A drone's arm folds by hand through 88 degrees on this pin, and in flight the hinge loads it with 3.2 kN, shared by two cheeks. Taking the middle of the hinge as datum, the arm's block fills ±17.5 mm and the cheeks stand from 18 to 23 mm on each side, all with 8 mm reamed holes in aluminium. Pesticide and washing water reach it daily, the owner must be able to draw it with hand tools, and 600 are made a year.

Daily wetting rules out plain steel, and aluminium would gall in aluminium holes. Stainless 303 turns and taps well, and is passivated at the end.

The pin is ground to 7.96 mm, 0.04 mm under the holes, so it turns with grease in both cheeks and the whole block. It is 46.2 mm long, 0.1 mm proud of each cheek. Whatever is screwed to its ends therefore tightens on the pin and does not pinch the hinge.

Both ends are tapped M4, 8 mm deep, for the retainers; a screw in either end also gives a grip for pulling the pin out. The threads reach past the shear planes at 18 mm, so I check the section there with the hole taken off: 1,600 N over 37 mm² is 43 MPa, which is low for this steel. Chamfers of 0.4 mm lead it through the three bores.

CAD program (build123d, mm):

```python
"""Pivot pin."""

import math
from collections import namedtuple
from functools import cache
from build123d import *

CHEEK_OUT = 23
PIVOT_D = 8
PITCH = {2.5: 0.45, 3: 0.5, 4: 0.7, 5: 0.8, 6: 1, 8: 0.75}  # M8 is the fine thread
SIDES = (-1, 1)
Drilling = namedtuple("Drilling", "at along d depth kind through lead", defaults=("drill", True, 0))


def outline(points, plane=Plane.XY):
    """A face through corners (u, v) or (u, v, radius)."""
    corners = [Vector(p[0], p[1]) for p in points]
    ends = []
    for k, (p, c) in enumerate(zip(points, corners)):
        a, b = (corners[k - 1] - c).normalized(), (corners[(k + 1) % len(corners)] - c).normalized()
        r, half = p[2] if len(p) > 2 else 0, math.acos(a.dot(b)) / 2
        ends.append((c + a * (r / math.tan(half)), c + (a + b).normalized() * (r / math.sin(half) - r), c + b * (r / math.tan(half))) if r else (c, c, c))
    edges = []
    for (start, middle, end), following in zip(ends, ends[1:] + ends[:1]):
        if (end - start).length > 1e-6:
            edges.append(Edge.make_three_point_arc(start, middle, end))
        if (following[0] - end).length > 1e-6:
            edges.append(Edge.make_line(end, following[0]))
    return plane * Face(Wire(edges))


def both_sides(half):
    """The corners of an outline that is symmetric about its first axis."""
    return half + [(p[0], -p[1], *p[2:]) for p in reversed(half) if p[1]]


def spun(points, mode=Mode.ADD):
    """Revolves an outline in r and z."""
    revolve(outline(points, Plane.XZ), Axis.Z, mode=mode)


def core_depth(hole):
    """How deep the drill goes under a blind thread."""
    return hole.depth + 2.5 * PITCH[hole.d]


def drill(holes):
    """Cuts the holes from the part that is being built."""
    tools = []
    for h in holes:
        r = h.d / 2
        wall = [(r + h.lead, 0), (r, h.lead)] if h.lead else [(r, 0)]
        core = [(r - PITCH[h.d] / 2, z) for z in (h.depth, core_depth(h))] if h.kind == "tap" and not h.through else []
        shape = [(0, 0), *wall, (r, h.depth), *core, (0, core[-1][1] if core else h.depth)]
        tools.append(Plane(h.at, z_dir=h.along).location * Solid.revolve(outline(shape, Plane.XZ), 360, Axis.Z))
    add(tools, mode=Mode.SUBTRACT)


def thread(at, along, m, depth, through=False):
    return Drilling(at, along, m, depth, "tap", through)


PIVOT_HALF, PIVOT_PIN_R = CHEEK_OUT + 0.1, (PIVOT_D - 0.04) / 2
PIVOT_PIN = both_sides([(0, PIVOT_HALF), (PIVOT_PIN_R - 0.4, PIVOT_HALF), (PIVOT_PIN_R, PIVOT_HALF - 0.4)])
PIVOT_PIN_HOLES = [thread((0, 0, s * PIVOT_HALF), (0, 0, -s), 4, 8) for s in SIDES]


@cache
def make_pivot_pin():
    """Runs greased through both cheeks and the whole block"""
    with BuildPart() as pin:
        spun(PIVOT_PIN)
        drill(PIVOT_PIN_HOLES)
    return pin.part


result = make_pivot_pin()
```
